Behind a servo motor's body tube, one housing carries the rear bearing, the position sensor and two cable receptacles. Datum: joint with the tube and shaft axis, in mm, y up, x to the right as seen from the tube.

- Tube: 55 across, bore 50 × 6 deep; M3 threads at (±15, 23.3), (±23.3, −15) for M3 × 30 screws; O-ring 47 × 1.5.
- Bearing 22 × 7, from 3.3 ahead to 3.7 behind; it must slide. A spring washer 1.3 high behind it pushes with 70 N. Radial load 68 N.
- Sensor: rim 37 across and 3 thick, front face 7.5 behind; body 33.5, 16 long overall. It is turned to set it, then held by three clamps with M2.5 screws at radius 21.5, at 30°, 150° and 270°.
- Receptacles underneath: plates 26 square, holes 19.8 square, openings 15, centres at x ±14, 14 behind.
- Motor leads arrive near radius 20, at 240° and 300°.
- Protective earth: a ring terminal under an M3 × 8 screw at (−20, 0), seated 3 behind.
- Cover screws M3 at (−24, 24), (24, −23).
- IP65; 2,000 a year.

So many seats, bosses and openings in one piece call for a die casting, in A380, machined only where something locates, seals or is screwed on.

The receptacles set the outside. Their 26 mm plates fit a length of 28.5, and two of them span 54 of the 55 mm width. The underside lies 32 mm below the axis and its wall is 4.2 thick at the cover, which draft makes 4.9 at the sensor's front face. Clear of the lowest pillar and the two ribs, that leaves at least 27.1 − 18.5 = 8.6 mm under the sensor for the leads to turn down.

The bearing's seat is bored to 22.01 and open to the front, so the housing slides over a bearing already on the shaft. A lip behind takes the spring washer.

Three pillars carry the sensor in a turned 37 mm seat. Pads milled on them lie 0.15 mm below the sensor's rim, so each clamp bears on the rim first. The receptacles' screw holes are blind, the inner ones ending in two ribs, so water cannot follow the threads. Two windows pass the leads through the bearing wall.

The part in build123d (millimetres):

```python
"""Rear housing."""

import functools
import math
from build123d import *

SIDE = 55
HOUSING_L, HOUSING_DROP = 28.5, 4.5  # the drop carries the connectors
STOCK, PAD_STOCK = 0.5, 0.8  # on cast faces that are machined
DRAFT_OUT, DRAFT_DEEP, DRAFT_IN, CAST_R = 0.9, 1.9, 3.5, 0.6
LEAD = 0.5  # lead-in of seats and spigots
BREAK = 0.3  # broken edges
REGISTER_D = 50
SPIGOT_L = 5
SPIGOT_PLAY = 0.03
GROOVE_D = 47.6
GROOVE_W = 2
GROOVE_AT = 1.2
TIE_ALONG, TIE_OUT = 15, 23.3
OPEN_TIES = [(-TIE_OUT, -TIE_ALONG), (TIE_OUT, -TIE_ALONG)]
SUNK_TIES = [(-TIE_ALONG, TIE_OUT), (TIE_ALONG, TIE_OUT)]
REAR_POCKET_W, REAR_POCKET_L, REAR_POCKET_OUT, SUNK_D = 8, 5, 0.4, 5.8
REAR_BOSS_OUT, REAR_BOSS_D = 0.8, 11.4  # round each open pocket
COVER_SCREWS = [(-24, 24), (24, -23)]
COVER_THREAD_L, COVER_DRILL_L = 7.2, 8.5
CLEAR = {2.5: 2.9, 3: 3.4}  # clearance holes
PITCH = {2.5: 0.45, 3: 0.5, 4: 0.7, 6: 1}
REAR_BEARING = (8, 22, 7)  # 608
LIP_Z, LIP_D, WALL_Z, FLOOR_Z, REAR_HUB_Z, REAR_HUB_D = -5, 17, 1, -3, -6.8, 26.6
WELL_D, CHAMBER_WALL, CHAMBER_FLOOR, LOWER_WALL, CORNER_BLOCK, BOSS_WALL = 42.6, 2.7, 4.2, 6.5, 6.7, 1.7
TIE_CORE_D, TIE_CORE_L = 4.8, 14  # cored from the front, round the tie screws
WINDOW_R, WINDOW_W, WINDOW_ARC, WINDOW_ANGLES, WINDOW_DRAFT = 19.9, 4.4, 20, (240, 300), 3.3
RESOLVER_D = 37
RESOLVER_RIM = 3
RESOLVER_Z, CLAMP_GAP = -7.5, 0.15  # the rim stands this far proud of the clamps' pads
PILLAR_IN, PILLAR_OUT, PILLAR_W, CLAMP_R, CLAMP_ANGLES = 16.5, (29, 29, 30), 5.6, 21.5, (30, 150, 270)
PILLAR_Z = RESOLVER_Z - RESOLVER_RIM + CLAMP_GAP
CLAMP_D = 8
CLAMP_THREAD_L, CLAMP_DRILL_L = 5.4, 6.8
CLAMP_PAD_R = CLAMP_R + 0.2  # centre of each pad's round end, which leaves its clamp room to turn
EARTH_AT = (-20, 0)
EARTH_BOSS_D = 6.4
PORT_X = 14
PORT_Z = -14
PORT_D = 15
PLATE_HOLES = 19.8
PORT_THREAD_L, PORT_DRILL_L, PORT_RIB_R = 4.9, 5.6, 2.6  # blind, the inner ones in two ribs
UNDERSIDE = SIDE / 2 + HOUSING_DROP
UP = (Align.CENTER, Align.CENTER, Align.MIN)
DOWN = (Align.CENTER, Align.CENTER, Align.MAX)


def polar(r, angle):
    return r * math.cos(math.radians(angle)), r * math.sin(math.radians(angle))


REAR_TIES = OPEN_TIES + SUNK_TIES
CLAMP_SCREWS = [polar(CLAMP_R, a) for a in CLAMP_ANGLES]
PORTS = [(-PORT_X, PORT_Z), (PORT_X, PORT_Z)]  # power, signal: X and height in the housing
PORT_SCREWS = [(x + i * PLATE_HOLES / 2, z + k * PLATE_HOLES / 2) for x, z in PORTS for i in (-1, 1) for k in (-1, 1)]


def section(points, radius=0):
    """Half a section through (radius, height) points, to revolve about Z."""
    with BuildSketch(Plane.XZ) as half:
        Polygon(*points, align=None)
        if radius:
            fillet(half.vertices(), radius)
    return half.sketch


def lean(length, draft):
    return length * math.tan(math.radians(draft))


def ring(outside, bore, length):
    with BuildPart() as part:
        with BuildSketch():
            Circle(outside / 2)
            Circle(bore / 2, mode=Mode.SUBTRACT)
        extrude(amount=length)
    return part.part


def rims(part, *places):
    """The part's circles about Z that lie nearest to these (radius, height) places."""
    circles = [e for e in part.edges().filter_by(GeomType.CIRCLE) if math.hypot(e.arc_center.X, e.arc_center.Y) < 0.01]
    return [min(circles, key=lambda e: math.hypot(e.radius - r, e.arc_center.Z - z)) for r, z in places]


@functools.cache
def tapped(d, thread_l, drill_l):
    """A blind tapped hole, downward from z = 0."""
    core = (d - PITCH[d]) / 2
    with BuildPart() as hole:
        revolve(section([(0, 0), (d / 2, 0), (d / 2, -thread_l), (core, -thread_l), (core, -drill_l), (0, -drill_l - lean(core, 20))]), Axis.Z)
    return hole.part


SPIGOT_R = (REGISTER_D - SPIGOT_PLAY) / 2


def spigot_waste(root, way):
    """What the lathe takes off round a spigot with its O-ring groove, and off the joint face at its root."""
    far = SIDE
    shape = [(far, 0), (SPIGOT_R, 0), (SPIGOT_R, GROOVE_AT), (GROOVE_D / 2, GROOVE_AT), (GROOVE_D / 2, GROOVE_AT + GROOVE_W), (SPIGOT_R, GROOVE_AT + GROOVE_W),
             (SPIGOT_R, SPIGOT_L - LEAD), (SPIGOT_R - LEAD, SPIGOT_L), (SPIGOT_R - LEAD, SPIGOT_L + 1), (far, SPIGOT_L + 1)]
    return section([(r, root + way * h) for r, h in shape])


def side_pocket(x, y, width):
    """A round-ended pocket for a screw head, open to the nearest side."""
    heading = (0 if x > 0 else 180) if abs(x) > abs(y) else (90 if y > 0 else 270)
    with BuildSketch() as pocket:
        with Locations(Location((x, y), heading)):
            with Locations((width / 2, 0)):
                SlotCenterToCenter(width, width)
    return pocket.sketch


def back_outline(grow=0, drop=0):
    """Outline of rear housing, gasket and cover."""
    with BuildSketch() as outline:
        with Locations((0, -(HOUSING_DROP + drop) / 2)):
            RectangleRounded(SIDE + 2 * grow, SIDE + HOUSING_DROP + drop + 2 * grow, 1 + grow)
    return outline.sketch


def chamber_outline():
    """The mouth of the resolver chamber, between the screw bosses."""
    half, bottom = SIDE / 2 - CHAMBER_WALL, UNDERSIDE - CHAMBER_FLOOR
    with BuildSketch() as mouth:
        with Locations((0, (half - bottom) / 2)):
            Rectangle(2 * half, half + bottom)
        with Locations(*SUNK_TIES):
            Circle(SUNK_D / 2 + BOSS_WALL, mode=Mode.SUBTRACT)
        with Locations(*[(side * SIDE / 2, SIDE / 2) for side in (-1, 1)]):
            Rectangle(SIDE - 2 * TIE_ALONG, 2 * CORNER_BLOCK, mode=Mode.SUBTRACT)
        with Locations(*[(math.copysign(TIE_OUT + REAR_BOSS_OUT, x), y) for x, y in OPEN_TIES]):
            Circle(REAR_BOSS_D / 2, mode=Mode.SUBTRACT)
        with Locations(*[(side * SIDE / 2, -UNDERSIDE) for side in (-1, 1)]):
            Rectangle(2 * LOWER_WALL, 2 * (UNDERSIDE - TIE_ALONG), mode=Mode.SUBTRACT)
        fillet(mouth.vertices(), 1.5)
    return mouth.sketch


def window_outline(angle, width):
    with BuildSketch() as window:
        with BuildLine():
            middle = CenterArc((0, 0), WINDOW_R, angle - WINDOW_ARC / 2, WINDOW_ARC)
        SlotArc(middle, width)
    return window.sketch


@functools.cache
def rear_housing_casting():
    back, front = -HOUSING_L - STOCK, SPIGOT_L + STOCK
    with BuildPart() as casting:
        extrude(Pos(0, 0, STOCK) * back_outline(drop=PAD_STOCK), amount=back - STOCK, taper=DRAFT_OUT)
        with BuildSketch(Plane.XY.offset(STOCK)):
            Circle(REGISTER_D / 2 + STOCK + 0.2)
        extrude(amount=SPIGOT_L, taper=DRAFT_IN)
        fillet(rims(casting, (REGISTER_D / 2 + STOCK, STOCK)), CAST_R)
        with BuildPart(mode=Mode.PRIVATE) as chamber:
            extrude(Pos(0, 0, back) * chamber_outline(), amount=FLOOR_Z - back, taper=DRAFT_DEEP)
            fillet(chamber.faces().sort_by(Axis.Z)[-1].edges(), CAST_R)
            with BuildSketch(Plane.XY.offset(FLOOR_Z)):  # the well round the bearing's hub
                Circle(WELL_D / 2)
            extrude(amount=WALL_Z - FLOOR_Z, taper=5)
            with BuildSketch(Plane.XY.offset(REAR_HUB_Z)):
                Circle(REAR_HUB_D / 2)
            extrude(amount=WALL_Z - REAR_HUB_Z, taper=-DRAFT_IN, mode=Mode.SUBTRACT)
            fillet(chamber.faces().sort_by(Axis.Z)[-1].edges(), CAST_R)
        add(chamber.part, mode=Mode.SUBTRACT)
        with BuildSketch(Plane.XY.offset(back)):  # ribs that keep the connectors' inner holes blind
            with Locations(*[(side * (PORT_X - PLATE_HOLES / 2), CHAMBER_FLOOR - UNDERSIDE) for side in (-1, 1)]):
                Circle(PORT_RIB_R)
        extrude(amount=FLOOR_Z - back, taper=-DRAFT_DEEP)
        for angle, reach in zip(CLAMP_ANGLES, PILLAR_OUT):  # pillars that carry the resolver
            with BuildPart(mode=Mode.PRIVATE) as pillar:
                with BuildSketch(Plane.XY.offset(PILLAR_Z - STOCK)):
                    with Locations(Location(polar((PILLAR_IN + reach) / 2, angle), angle)):
                        RectangleRounded(reach - PILLAR_IN, PILLAR_W, 1.5)
                extrude(amount=WALL_Z + 1 - PILLAR_Z + STOCK, taper=-DRAFT_IN)
                with Locations((0, 0, FLOOR_Z + 1)):
                    add(ring(2 * SIDE, WELL_D + 1, SIDE), mode=Mode.SUBTRACT)
            add(pillar.part)
        with BuildSketch(Plane.XY.offset(FLOOR_Z)):
            with Locations(EARTH_AT):
                Circle(EARTH_BOSS_D / 2)
        extrude(amount=WALL_Z + 1 - FLOOR_Z, taper=-5)
        with BuildSketch(Plane.XY.offset(front)):
            with Locations(*REAR_TIES):
                Circle(TIE_CORE_D / 2 + lean(SPIGOT_L, 2.3))
        extrude(amount=-TIE_CORE_L - front, taper=2.3, mode=Mode.SUBTRACT)
        seat, lip = REAR_BEARING[1] / 2 - 0.3, LIP_D / 2 - 0.3
        revolve(section([(0, front), (seat, front), (seat - lean(SPIGOT_L - LIP_Z, 3.1), LIP_Z + STOCK), (lip, LIP_Z + STOCK), (lip - 0.3, REAR_HUB_Z), (0, REAR_HUB_Z)]), Axis.Z, mode=Mode.SUBTRACT)
        for angle in WINDOW_ANGLES:  # for the leads
            extrude(Pos(0, 0, front) * window_outline(angle, WINDOW_W), amount=FLOOR_Z - front, taper=-WINDOW_DRAFT, mode=Mode.SUBTRACT)
        for x, y in OPEN_TIES:
            with BuildPart(mode=Mode.PRIVATE) as pocket:
                extrude(Pos(0, 0, REAR_POCKET_L - HOUSING_L) * side_pocket(x + math.copysign(REAR_POCKET_OUT, x), y, REAR_POCKET_W - 0.6), amount=-REAR_POCKET_L - 1, taper=-4)
                fillet(pocket.faces().sort_by(Axis.Z)[-1].edges(), CAST_R)
            add(pocket.part, mode=Mode.SUBTRACT)
    return casting.part


REAR_SEAT = [(REAR_BEARING[1] / 2 + LEAD, SPIGOT_L), (REAR_BEARING[1] / 2 + 0.005, SPIGOT_L - LEAD), (REAR_BEARING[1] / 2 + 0.005, LIP_Z), (LIP_D / 2, LIP_Z), (LIP_D / 2, REAR_HUB_Z)]  # H7
RESOLVER_SEAT = [(RESOLVER_D / 2 + BREAK, PILLAR_Z), (RESOLVER_D / 2, PILLAR_Z + BREAK), (RESOLVER_D / 2, RESOLVER_Z)]

with BuildPart() as housing:
    add(rear_housing_casting())
    revolve(spigot_waste(0, 1), Axis.Z, mode=Mode.SUBTRACT)
    with Locations((0, 0, SPIGOT_L)):
        Cylinder(SIDE, 1, align=UP, mode=Mode.SUBTRACT)
    with Locations((0, 0, -HOUSING_L)):
        Cylinder(SIDE, 1, align=DOWN, mode=Mode.SUBTRACT)
    with Locations((0, -UNDERSIDE, 0)):  # the connectors' pad
        Box(2 * SIDE, 2, 2 * SIDE, align=(Align.CENTER, Align.MAX, Align.CENTER), mode=Mode.SUBTRACT)
    revolve(section([(0, SPIGOT_L), *REAR_SEAT, (0, REAR_HUB_Z)]), Axis.Z, mode=Mode.SUBTRACT)
    revolve(section([(0, PILLAR_Z - 1), (RESOLVER_SEAT[0][0], PILLAR_Z - 1), *RESOLVER_SEAT, (0, RESOLVER_Z)]), Axis.Z, mode=Mode.SUBTRACT)
    with BuildSketch(Plane.XY.offset(PILLAR_Z)):  # milled pads under the resolver's clamps
        with PolarLocations((PILLAR_IN + CLAMP_PAD_R) / 2, len(CLAMP_ANGLES), CLAMP_ANGLES[0]):
            SlotCenterToCenter(CLAMP_PAD_R - PILLAR_IN, CLAMP_D)
    extrude(amount=-1, mode=Mode.SUBTRACT)
    with Locations((*EARTH_AT, SPIGOT_L)):
        Hole(3 / 2, SPIGOT_L - FLOOR_Z)
    with Locations(*REAR_TIES):
        Cylinder(CLEAR[3] / 2, HOUSING_L, align=DOWN, mode=Mode.SUBTRACT)
    with Locations(*[(x, y, REAR_POCKET_L - HOUSING_L) for x, y in SUNK_TIES]):
        Cylinder(SUNK_D / 2, REAR_POCKET_L, align=DOWN, mode=Mode.SUBTRACT)
    with Locations(*[Location((x, y, PILLAR_Z), (180, 0, 0)) for x, y in CLAMP_SCREWS]):
        add(tapped(2.5, CLAMP_THREAD_L, CLAMP_DRILL_L), mode=Mode.SUBTRACT)
    with Locations(*[Location((x, y, -HOUSING_L), (180, 0, 0)) for x, y in COVER_SCREWS]):
        add(tapped(3, COVER_THREAD_L, COVER_DRILL_L), mode=Mode.SUBTRACT)
    with Locations(*[Location((x, -UNDERSIDE, z), (90, 0, 0)) for x, z in PORT_SCREWS]):
        add(tapped(2.5, PORT_THREAD_L, PORT_DRILL_L), mode=Mode.SUBTRACT)
    with Locations(*[Location((x, -UNDERSIDE, z), (90, 0, 0)) for x, z in PORTS]):
        Cylinder(PORT_D / 2, CHAMBER_FLOOR + PORT_RIB_R, align=DOWN, mode=Mode.SUBTRACT)

result = housing.part
```
